This shaft joins a wind turbine's blade hub to its generator rotor. Take the rear face of the rear bearing as zero. Two ball bearings of 17 mm bore, with inner rings 24.4 mm across, fill the 27 mm ahead of it, with washers between them. The hub, bore 16 mm, bears on the front ring from 27 mm on; a ⅝-18 UNF jam nut 9.5 mm thick sits against it from 42.5 mm and clamps the whole stack at 55 N m. While the nut is turned, the shaft is held from the front with a 5/16 in hexagon key. Behind zero, a steel magnet drum of 17.00 mm bore occupies 4.5 to 18.5 mm. Torque is 3.2 N m running and 11 N m when braking, at up to 1,500 rpm. The front end sees damp. We make 3,000 a year.

Everything hangs on one clamped stack, so the shaft needs a shoulder behind the bearings. A collar of 23 mm, 4.5 mm wide, fills the space between rear bearing and drum and stops both. The shaft is turned from 303 stainless bar, because its nose stands in damp air.

The bearing journal is ground to 17.01 mm and the drum's seat to 17.04 mm, a firm press in a 17.00 mm bore. Undercuts of 16.4 mm beside the collar let the wheel run out. Ahead of the journal the shaft drops to the thread's 15.875 mm, so the bearings slide freely up to it.

At 55 N m the nut pulls with about 55 / (0.2 × 0.0159) = 17 kN. The thread relief, 13.8 mm across, is the weakest section, at 116 MPa in tension. The front end has an 8 mm hexagon socket, 9 mm deep.

CAD program (OpenSCAD, mm):

```openscad
// Rotor shaft, along x, with its threaded nose toward -x.
// The rear face of the rear bearing, zero in the text above, lies at x = -42.5.

$fn = 96;
eps = 0.01;

EDGE = 0.5;  // broken edges of turned pieces
DRILL_POINT = 118;
MAIN_BEARING = [17, 24.4, 40, 12];  // 6203: bore, inner ring, outside, width
BEARING_BACK = -42.5;
JOURNAL_PRESS = 0.01;  // on the rotor shaft
BEARING_WASHER = [17, 24, 1.5];
REAR_BEARING_X = BEARING_BACK - MAIN_BEARING[3];
FRONT_BEARING_X = REAR_BEARING_X - 2 * BEARING_WASHER[2] - MAIN_BEARING[3];
DRUM_HUB_FRONT = -38;
SHAFT_BACK = -24;
SHAFT_FRONT = -101;
SHAFT_COLLAR_D = 23;
SHAFT_PRESS = 0.04;
SHAFT_THREAD = [15.875, 1.411];  // 5/8-18 UNF
SHAFT_THREAD_END = -83;
SHAFT_RELIEF = [13.8, 3];
SHAFT_SOCKET = [8, 9];  // takes a 5/16 in key
SOCKET_PILOT = [8.2, 11];  // the broach's pilot, with room for its chips
SHAFT_UNDERCUT = [16.4, 2];  // run-out for the grinding wheel at both sides of the collar
SHAFT_LEAD = [0.5, 1.5];  // lead-in of the journal and the drum's seat: high, long

nose = SHAFT_THREAD[0] / 2;
journal = (MAIN_BEARING[0] + JOURNAL_PRESS) / 2;
relief = SHAFT_RELIEF[0] / 2;
neck = SHAFT_UNDERCUT[0] / 2;
press = (MAIN_BEARING[0] + SHAFT_PRESS) / 2;
relief_x = SHAFT_THREAD_END + SHAFT_RELIEF[1];
collar = SHAFT_COLLAR_D / 2;
journal_end = BEARING_BACK - SHAFT_UNDERCUT[1];
seat_start = DRUM_HUB_FRONT + SHAFT_UNDERCUT[1];

// A blind hole below z = 0, with the drill's point.
module drilled(d, depth) {
    rotate_extrude()
        polygon([
            [0, eps], [d / 2, eps], [d / 2, -depth],
            [0, -depth - d / 2 / tan(DRILL_POINT / 2)]
        ]);
}

// Half section of the shaft: radius, position along the shaft.
module shaft_profile() {
    // Nose 5/8-18 UNF, journal 17 m5 for two 6203 bearings
    polygon([
        [0, SHAFT_FRONT],
        [relief, SHAFT_FRONT],
        [nose, SHAFT_FRONT + nose - relief],
        [nose, SHAFT_THREAD_END],
        [relief, SHAFT_THREAD_END],
        [relief, relief_x],
        [nose, relief_x],
        [nose, FRONT_BEARING_X],
        [journal, FRONT_BEARING_X + SHAFT_LEAD[1]],
        [journal, journal_end],
        [neck, journal_end],
        [neck, seat_start],
        [press, seat_start],
        [press, SHAFT_BACK - SHAFT_LEAD[1]],
        [press - SHAFT_LEAD[0], SHAFT_BACK],
        [0, SHAFT_BACK]
    ]);

    // Collar, rooted inside the neck
    root = neck - 2 * EDGE;
    offset(r = EDGE) offset(delta = -EDGE)
        translate([root, BEARING_BACK])
            square([collar - root, DRUM_HUB_FRONT - BEARING_BACK]);
}

module shaft() {
    difference() {
        rotate([0, 90, 0]) rotate_extrude() shaft_profile();

        // Hexagon socket, corners on the y axis
        translate([SHAFT_FRONT - eps, 0, 0]) rotate([90, 0, 90])
            linear_extrude(SHAFT_SOCKET[1] + eps)
                circle(r = SHAFT_SOCKET[0] / 2 / cos(30), $fn = 6);

        translate([SHAFT_FRONT, 0, 0]) rotate([0, -90, 0])
            drilled(SOCKET_PILOT[0], SOCKET_PILOT[1]);
    }
}

shaft();
```
